This plate closes the top of a quadcopter's centre frame, 50 mm above a matching lower plate. Measure from the aircraft's centre, nose toward -y.

The four arms lie at 45 degrees to the nose. Each is clamped by M4 bolts 175 and 235 mm out along its axis, 26 mm to either side. M3 spacers tie the plates at (±155, 0), (0, 155) and (0, -128). A compass stand sits on top with M3 screws at (±22, -104).

Power sockets below open 83.5 mm out on each arm axis and must be reached from above. The camera, 106 mm wide, swings up through the plate's level from 171 mm ahead of the centre outward. The canopy leaves 194 mm from the centre at the middle of each side and 214 mm beside the arms. At full thrust each arm pushes 1.7 kN into the plate, in its plane. Weight matters. We need 200 a year.

The load lies in the plane, so a thin flat sheet does the job: 1.5 mm 7075, laser cut, with no bends.

The outline is a blunt star, 210 mm out beside the arms and about 191 mm next to the waists, which keeps it inside the canopy. A central hatch, 170 mm across with its corners cut off, opens to 92 mm on the arm axes and so uncovers the socket mouths.

Each waist has a cut-out 124 mm wide that reaches in to 168 mm. The front one clears the camera; the other three save weight. Two windows of 40 x 124 mm lighten the sides.

The thinnest section runs across the side windows. There 15 and 28 mm of sheet remain on each side, less a 3.4 mm hole: 59 mm². Two arms send about 1.2 kN through it, which gives 20 MPa. The spacers at the waists help to keep the thin sheet from buckling. Window corners are rounded, by 12 mm at the hatch and the side windows. Hands and the compass's lead pass through the hatch, and square laser-cut edges could cut both, so all cut edges are broken by 0.3 mm after cutting. The model draws them square and says so in a note.

The model, in build123d:

```python
"""Top plate."""

import math
from build123d import *

ARM_ANGLES = (-45, 45, 135, 225)  # front right, rear right, rear left, front left, as seen from ahead; the nose is at -y
CLEAR = {3: 3.4, 4: 4.5, 5: 5.5}  # clearance holes
TOP_T = 1.5
PLATE_STAR = (54, 190, 172, 210)  # the waist's half width and distance, then the corner beside an arm
HATCH, HATCH_CORNER = 170, 40
WAIST_CUT = (124, 168)  # cut-outs in the top plate, the front one for the camera to tilt: width, distance from the centre
TOP_WINDOW, TOP_WINDOW_X = (40, 124), 120
CLAMP_AT = (175, 235)
CLAMP_BOLT = 26
SPACER_AT = ((155, 0), (-155, 0), (0, 155), (0, -128))
STAND_Y = -104
STAND_SCREW = 22


def sin(degrees):
    return math.sin(math.radians(degrees))


def cos(degrees):
    return math.cos(math.radians(degrees))


def turn(point, degrees):
    return (point[0] * cos(degrees) - point[1] * sin(degrees), point[0] * sin(degrees) + point[1] * cos(degrees))


def outline(corners, radius=0):
    """A face through corners (x, y) or (x, y, radius)."""
    with BuildSketch() as face:
        with BuildLine():
            Polyline(*[c[:2] for c in corners], close=True)
        make_face()
        for c in corners:
            if r := c[2] if len(c) > 2 else radius:
                fillet(face.vertices().sort_by_distance((c[0], c[1], 0))[0], r)
    flat = face.sketch.faces()[0]
    return flat if flat.normal_at().Z > 0 else -flat


def star(waist_half, waist, beside, corner):
    """The body's plan: a blunt star, hollow between the arms."""
    return [turn(p, a) for a in (0, 90, 180, 270) for p in ((corner, -beside), (waist, -waist_half), (waist, waist_half), (corner, beside))]


CLAMP_BOLTS = [turn((r, s * CLAMP_BOLT), a) for a in ARM_ANGLES for r in CLAMP_AT for s in (-1, 1)]
STAND_SCREWS = [(s * STAND_SCREW, STAND_Y) for s in (-1, 1)]

with BuildPart() as part:
    with BuildSketch():
        add(outline(star(*PLATE_STAR), 12))
        with PolarLocations(WAIST_CUT[1] + 30, 4):
            RectangleRounded(60, WAIST_CUT[0], 6, mode=Mode.SUBTRACT)
        with PolarLocations(TOP_WINDOW_X, 2):
            RectangleRounded(*TOP_WINDOW, 12, mode=Mode.SUBTRACT)
        h, c = HATCH / 2, HATCH / 2 - HATCH_CORNER
        add(outline([turn(p, a) for a in (0, 90, 180, 270) for p in ((h, -c), (h, c))], 12), mode=Mode.SUBTRACT)  # reaches the plugs
    extrude(amount=TOP_T)  # all cut edges, the holes' too, are broken by 0.3 after cutting, though drawn square
    with Locations(*CLAMP_BOLTS):
        Hole(CLEAR[4] / 2)
    with Locations(*SPACER_AT, *STAND_SCREWS):
        Hole(CLEAR[3] / 2)

result = part.part
```
